Inside a robot's wrist an 8 mm shaft carries a bevel wheel at its rear end and a spur pinion at its front. I want that shaft built up on the bench as a cartridge and then slid into the aluminium housing from the front. The bevel wheel is 25 mm across, too large for the bore, and goes on from behind once the cartridge is in.

Positions are in millimetres along the shaft. The two ball bearings are 8 × 16 × 5, at 22–27 and at 152–157. At peak torque they carry about 500 N at the rear and 650 N at the front. The housing has a 20 mm reamed bore from 18 to 154.5, then a 24 mm counterbore to the front. The pinion's teeth, 16.6 mm across, begin at 158.5.

How far in the cartridge sits decides the bevel mesh. It has to be adjustable by tenths at assembly and then stay put. Everything is greased. One per robot, 400 robots a year.

A plain tube could hold the bearings, but nothing would set its depth. This sleeve has a 23.6 mm collar, 2 mm thick, at the front. The collar sits in the 24 mm counterbore on a peeled shim, nominally 0.5 mm, and that shim sets the bevel mesh.

It is turned from 42CrMo4 tube and the outside is ground. Steel allows a wall of just 2 mm round the bearings inside the 20 mm bore.

Only the 20 mm behind the collar is a press fit, at 20.03 mm. The remaining 113 mm is 19.98, so it slides through the long bore by hand and only the last 20 mm need the housing warm. The tight length lies by the front bearing, which carries more.

Both bearing seats are 16.03 mm, which leaves room for retaining compound, so no pressing force goes through the small balls. Between them the bore is 13 mm: it clears the shaft by 2.5 mm all round and leaves a shoulder for each bearing.

The part in FreeCAD (millimetres):

```python
"""Long sleeve."""

import math

import FreeCAD as App
import Part
from FreeCAD import Vector

PRESS_FIT = 0.03
BOND_GAP = 0.03  # play of a seat that takes retaining compound
SHAFT_BEARING = (8, 16, 5)  # bore, outside, width
SLEEVE_SEAT = SHAFT_BEARING[1] + BOND_GAP
SLEEVE_COLLAR = 155
# start, outside, inside, chamfer; steps: (diameter, where it ends)
LONG_SLEEVE = (22, [(19.98, 135), (20 + PRESS_FIT, SLEEVE_COLLAR), (23.6, 157)], [(SLEEVE_SEAT, 27), (13, 152), (SLEEVE_SEAT, 157)], 0.3)


def round_body(profile):
    """A closed profile of (radius, level) revolved about an axis."""
    points = [Vector(r, 0, z) for r, z in profile]
    face = Part.Face(Part.makePolygon(points + points[:1]))
    return face.revolve(Vector(0, 0, 0), Vector(0, 0, 1), 360)


def turned_profile(shape):
    """The outer and the inner line of a turned piece, as (radius, z), with its outside corners broken."""
    start, outside, inside, chamfer = shape
    lines = []
    for steps, out in ((outside, 1), (inside, -1)):
        line, z = [], start
        for k, (d, end) in enumerate(steps):
            drops = [out * (d - steps[j][0]) / 2 if 0 <= j < len(steps) else chamfer for j in (k - 1, k + 1)]
            a, b = (max(0, min(chamfer, drop)) for drop in drops)
            line += [(d / 2 - out * a, z), (d / 2, z + a), (d / 2, end - b), (d / 2 - out * b, end)]
            z = end
        lines.append([p for p, q in zip(line, [(-1, 0)] + line) if math.dist(p, q) > 1e-6])
    return lines


def turn(shape):
    outer, inner = turned_profile(shape)
    return round_body(outer + inner[::-1])


result = turn(LONG_SLEEVE)
Part.show(result)
```
